Four removable quadcopter arms meet at the middle of the frame. Each is held by two screws close together, and this piece must stop the arm from swinging about them. Take the frame's centre as datum.

The arm roots leave a square opening with its sides 7.35 mm from the centre. Each root has an open fork 3.2 mm wide, running at 38° from the x axis, with its centreline 1.7 mm to the side of the line through the centre, toward (±10, ±10). An M3 screw stands upright at each of those points, inside the fork's end. The arms slide outward to come off.

Plates above and below are 6 mm apart. A rubber flange 1 mm thick lies on the lower one, with a pilot 7.8 mm square, corners R2, 1.5 mm high. Each motor's torque puts about 10 N sideways on the piece at each fork. Yearly need: 2,000.

Six millimetres between the plates less the 1 mm flange leaves 5 mm, so that is the thickness. The plates shut the piece in and it needs no screw.

It is a 14.5 mm square, 0.1 mm clear of the arm roots, with a spoke toward each fork. The spokes are 3.0 mm wide, again 0.1 mm a side, so an arm slides on by hand but cannot swing far. They end 12.2 mm out along the arm, about 0.3 mm short of the M3 screw.

Phenolic laminate, routed, is enough. A spoke stands out 4.6 mm at most, so 10 N gives 46 N mm on a section of 5 × 3²/6 = 7.5 mm³, or 6 MPa. Fillets of 1.1 mm ease the spokes into the square and let the cutter through.

An 8 mm square window with R2 corners drops over the pilot, which places the piece until the arms are in.

The part in CadQuery (millimetres):

```python
"""Keystone."""

import math
import cadquery as cq

PLAY = 0.1  # a side, between routed pieces
ARM_ANGLE = 38
SMALL_STACK = 20  # 20 x 20 M3 board stack
M3_HOLE = 3.2
COS, SIN = math.cos(math.radians(ARM_ANGLE)), math.sin(math.radians(ARM_ANGLE))

KEY_T = 5
KEY_HALF = 7.25
KEY_WINDOW, KEY_WINDOW_R = 8, 2
SPOKE_U = 12.2
FORK_V = SMALL_STACK / 2 * (COS - SIN)  # the fork's end clears the small stack's screw
SPOKE_HALF = M3_HOLE / 2 - PLAY

spoke = (
    cq.Workplane("XY")
    .center(SPOKE_U / 2, FORK_V)
    .rect(SPOKE_U, 2 * SPOKE_HALF)
    .extrude(KEY_T)
    .edges("|Z and >X")
    .fillet(0.8)
    .rotate((0, 0, 0), (0, 0, 1), ARM_ANGLE)
)
spokes = spoke.union(spoke.mirror("YZ"))
spokes = spokes.union(spokes.mirror("XZ"))

window = (
    cq.Workplane("XY")
    .rect(KEY_WINDOW, KEY_WINDOW)
    .extrude(KEY_T)
    .edges("|Z")
    .fillet(KEY_WINDOW_R)
)

# the spokes' roots lie on the sides of the square
ROOTS = KEY_HALF + 0.1

keystone = (
    cq.Workplane("XY")
    .rect(2 * KEY_HALF, 2 * KEY_HALF)
    .extrude(KEY_T)
    .union(spokes)
    .edges("|Z")
    .edges(cq.selectors.BoxSelector((-ROOTS, -ROOTS, 0), (ROOTS, ROOTS, KEY_T)))
    .fillet(1.1)
    .cut(window)
)

result = keystone
```
